Heights here are from the deck of a servo's gearbox. The gear is driven at 9 mm centres by a hardened pinion with 11 teeth of module 0.3, 20°, shift +0.35, toothed from 1.45 to 3.6 mm, and it passes 0.095 N m at stall to a coaxial steel pinion with a toothed stub 4.53 ±0.012 mm across, whose lower end stands at 4.95 mm. A fixed hood 6.4 mm across and 4.9 mm high stands on the gear's own axis and must be straddled; on the neighbouring axis, 9 mm away, one wheel ends at 1.45 mm, a 7.45 mm pinion begins at 3.65 mm and a 14.45 mm wheel begins at 7.6 mm, all with up to 0.3 mm of end float. It runs greased at up to 645 rpm, in a chamber 16.5 mm wide, 50,000 a year.

The driving teeth lie beside the hood and the output pinion starts above it, so the gear becomes a rim with a tall hollow hub. A 7 mm hollow, 3.2 mm deep, clears the hood by 0.3 mm all round. Above it, 2 mm of 4.5 mm H6 bore grips the stub.

Centres of 9 mm at module 0.3 give 49 teeth, shifted by −0.35. The rim is 1.4 mm thick and stands from 1.85 to 3.25 mm, which leaves 0.4 mm to the wheel below and to the pinion above. The 9.2 mm hub passes that pinion with 0.67 mm to spare and ends 0.55 mm under the upper wheel.

The rim force is 0.095 / 0.00735 = 13 N. With a form factor of 0.3 that is 13 / (1.4 × 0.3 × 0.3) = 103 MPa at the root, which brass C360 carries. It also turns and hobs quickly from bar.

The model, in CadQuery:

```python
"""Wheel 2. Its rim's underside is z = 0, 1.85 above the deck; WHEEL_Z, HUB_Z and HUB_ROOM_Z are measured from the case's underside, 22.5 below the deck."""

import math
import cadquery as cq

CHAMBER_WIDTH = 16.5
STAGES = [(0.3, 9, 45, 0.45, 1.2), (0.3, 11, 49, 0.35, 1.4), (0.4, 10, 35, 0.45, 2), (0.5, 12, 31, 0.45, 3.6)]  # modules of stock hobs
PRESSURE_ANGLE = 20
BACKLASH = [(0, 0.05), (0, 0.04), (0, 0.04), (0.03, 0)]
TIP_STEP, WALL_GAP = 0.05, 0.3  # outside diameters are rounded to this step, and keep this far off the chamber's wall
WHEEL_Z = [22.75, 24.35, 30.1, 26.15]  # underside of each stage's wheel
WHEEL_BORES = [3.5, 4.5, 6.5]
HUB_D, HUB_ROOM_D, HUB_Z, HUB_ROOM_Z = 9.2, 7, 29.55, 27.55  # tall hub of wheel 2
BREAK, LEAD_IN = 0.1, 0.3


def tip_d(module, teeth, shift):
    return round(min(TIP_STEP * round(module * (teeth + 2 + 2 * shift) / TIP_STEP), CHAMBER_WIDTH - 2 * WALL_GAP), 2)


def wheel_teeth(stage):
    module, _, teeth, shift, _ = STAGES[stage]
    return module, teeth, -shift


def tooth_gaps(module, teeth, shift, backlash, height):
    """The gaps of an involute spur gear, the first one on +x."""
    alpha, pitch_r = math.radians(PRESSURE_ANGLE), module * teeth / 2
    base_r, root_r, out_r = pitch_r * math.cos(alpha), pitch_r + module * (shift - 1.25), pitch_r + module * (shift + 1.1)
    involute = lambda a: math.tan(a) - a
    at_pitch = (module * (math.pi / 2 - 2 * shift * math.tan(alpha)) + backlash) / (2 * pitch_r)

    def flank(r, side):
        turn = at_pitch + involute(math.acos(min(base_r / r, 1))) - involute(alpha)
        return r * math.cos(turn), side * r * math.sin(turn)

    mid_r = (base_r + out_r) / 2
    gap = (
        cq.Workplane("XY")
        .moveTo(*flank(root_r, 1))
        .lineTo(*flank(base_r, 1))
        .threePointArc(flank(mid_r, 1), flank(out_r, 1))
        .lineTo(out_r + module, 0)
        .lineTo(*flank(out_r, -1))
        .threePointArc(flank(mid_r, -1), flank(base_r, -1))
        .lineTo(*flank(root_r, -1))
        .close()
        .val()
    )
    return (
        cq.Workplane("XY")
        .polarArray(0, 0, 360, teeth)
        .eachpoint(lambda loc: gap.moved(loc), True)
        .extrude(height)
    )


face, top, room = STAGES[1][4], HUB_Z - WHEEL_Z[1], HUB_ROOM_Z - WHEEL_Z[1]
r0, r1, r2, r3 = WHEEL_BORES[1] / 2, HUB_ROOM_D / 2, HUB_D / 2, tip_d(*wheel_teeth(1)) / 2
wheel = (
    cq.Workplane("XZ")
    .polyline([(r1 + BREAK, 0), (r3 - BREAK, 0), (r3, BREAK), (r3, face - BREAK), (r3 - BREAK, face), (r2, face), (r2, top - LEAD_IN), (r2 - LEAD_IN, top),
               (r0 + BREAK, top), (r0, top - BREAK), (r0, room), (r1, room), (r1, BREAK)])
    .close()
    .revolve(360, (0, 0, 0), (0, 1, 0))
    .cut(tooth_gaps(*wheel_teeth(1), BACKLASH[1][1], face))
)

result = wheel
```
